This pin is the pivot of a tow bar's rod lock, and two parts of the release lever use its free end. Distances run from the housing's outboard face, where the pin goes in.

The aluminium housing is 40 mm wide with 8.05 mm holes. Between its walls, centred at 20 mm, sits the lock: 12 mm thick, with an 8.1 mm hole, turning about 4°. Beyond the housing a 1.8 mm spring leg lies under the pin at 43.8 mm, and a 10 mm round lever comes to rest across it at 60 mm.

The lock pulls sideways with 9.6 kN. The pin must not creep out on the road, yet must come out for service. Spray and salt reach the exposed end. Each bar has two, so 6,000 a year.

With a wall on each side of the lock, the pin is in double shear: 4,800 N on 50 mm² is 96 MPa. Bending between the walls is several times that, the lock turns on it under load, and the bare end could rust. Hardened stainless 420 answers the first two. It rusts far less than plain steel, but road salt will still spot and pit it, so the exposed end must be kept greased, and cleaned before the pin is drawn back through its holes.

A head is formed on the blank, 11 mm across and 2 mm thick. The pin is then turned, hardened and ground to 8 mm.

The head stops it at the outboard face. A groove at 40.5 mm, just past the other wall, takes a standard 6 mm retaining clip, so it can be pulled out for service. The groove is outside the length that the lock loads.

The pin runs on to 64 mm, 4 mm past the middle of the lever, so that one piece serves as pivot, spring anchor and lever rest. Its tip is chamfered to find the holes.

The model, in FreeCAD:

```python
"""Lock pin. It stands out beyond its clip, as the lever's rest and the anchor of its spring."""

import FreeCAD as App
import Part
from FreeCAD import Vector

HOUSING_W = 40
PIN_D = 8
PIN_HEAD = 11
CLIP_D, CLIP_AT, CLIP_GROOVE = 6, HOUSING_W + 0.5, 0.8  # DIN 6799
LEVER_Y = 40

PIN_LONG = HOUSING_W / 2 + LEVER_Y + 4

head = Part.makeCylinder(PIN_HEAD / 2, 2, Vector(0, 0, -2))
head = head.makeChamfer(0.5, [min(head.Edges, key=lambda e: e.CenterOfMass.z)])
shank = Part.makeCylinder(PIN_D / 2, PIN_LONG)
shank = shank.makeChamfer(0.5, [max(shank.Edges, key=lambda e: e.CenterOfMass.z)])
groove = Part.makeCylinder(PIN_HEAD / 2, CLIP_GROOVE, Vector(0, 0, CLIP_AT)).cut(
    Part.makeCylinder(CLIP_D / 2, CLIP_GROOVE, Vector(0, 0, CLIP_AT))
)

result = head.fuse(shank).cut(groove).removeSplitter()
Part.show(result)
```
